Each pair of pruning shears needs two of these pins, so 200,000 a year. One is the hinge between the handle's fork and a 10 mm thick jaw root; the other is the axle of an 8 mm wide roller, which loads it with up to 1,615 N at mid-length. Both cross the handle's two aluminium walls, 18 mm over their outer faces and at least 3.7 mm thick, through 5 mm holes that may be countersunk on the far side. The moving piece has to stay free on the pin, and the walls must not be squeezed together. The pin stays in for the tool's life, wet and gritty, and nothing may protrude on the far side.

A journal should be hard and a riveted end soft, and this pin has to be both. It is cold headed from 16MnCr5 wire and case-hardened only along the journal. The quench hardens the steel outside the case too, to 900 MPa or more with about 10% stretch left, and flaring widens the rim's bore from 3.4 to 4.5 mm, by about a third. So the hollow end is annealed by induction after hardening, and the pin is nickel-plated last.

The shank is 4.9 mm, 0.1 mm under its holes. With the roller's load spread over 8 mm and the walls as supports, bending comes to about 330 MPa, which the steel takes.

The soft end has a hollow 3.4 mm wide and 2 mm deep. A thin rim flares to 6 mm in the countersink with little force, so the shank doesn't swell and the walls aren't drawn in. The hollow stays within the far wall, which leaves the loaded length solid. Flared, the end lies flush.

The other end has a low domed head, 7.4 mm across and 1.4 mm high, small enough to form from this wire without trouble.

The part in FreeCAD (millimetres):

```python
"""Rivet."""

import math

import FreeCAD as App
import Part
from FreeCAD import Vector

HALF = 9
PIN_HOLE = 5
FIT = 0.1
RIVET_HEAD_D, RIVET_HEAD_HIGH, RIVET_RIM = 7.4, 1.4, 0.5
HOLLOW_D, HOLLOW_DEEP, SET_D = 3.4, 2, 6  # the hollow end is flared flush on the far side

shank, flare, hollow = (PIN_HOLE - FIT) / 2, SET_D / 2, HOLLOW_D / 2
head, top = RIVET_HEAD_D / 2, HALF + RIVET_HEAD_HIGH
crown = RIVET_HEAD_HIGH - RIVET_RIM
dome = (head**2 + crown**2) / (2 * crown)  # radius of the domed head

points = [
    Vector(0, 0, top),
    Vector(0, 0, HOLLOW_DEEP - HALF),
    Vector(hollow, 0, HOLLOW_DEEP - HALF),
    Vector(hollow, 0, flare - shank - HALF),
    Vector(hollow + flare - shank, 0, -HALF),
    Vector(flare, 0, -HALF),
    Vector(shank, 0, flare - shank - HALF),
    Vector(shank, 0, HALF),
    Vector(head, 0, HALF),
    Vector(head, 0, HALF + RIVET_RIM),
]
middle = Vector(head / 2, 0, top - dome + math.sqrt(dome**2 - (head / 2) ** 2))
arc = Part.Arc(points[-1], middle, points[0]).toShape()
profile = Part.Face(Part.Wire(Part.makePolygon(points).Edges + [arc]))

result = profile.revolve(Vector(0, 0, 0), Vector(0, 0, 1), 360)
Part.show(result)
```
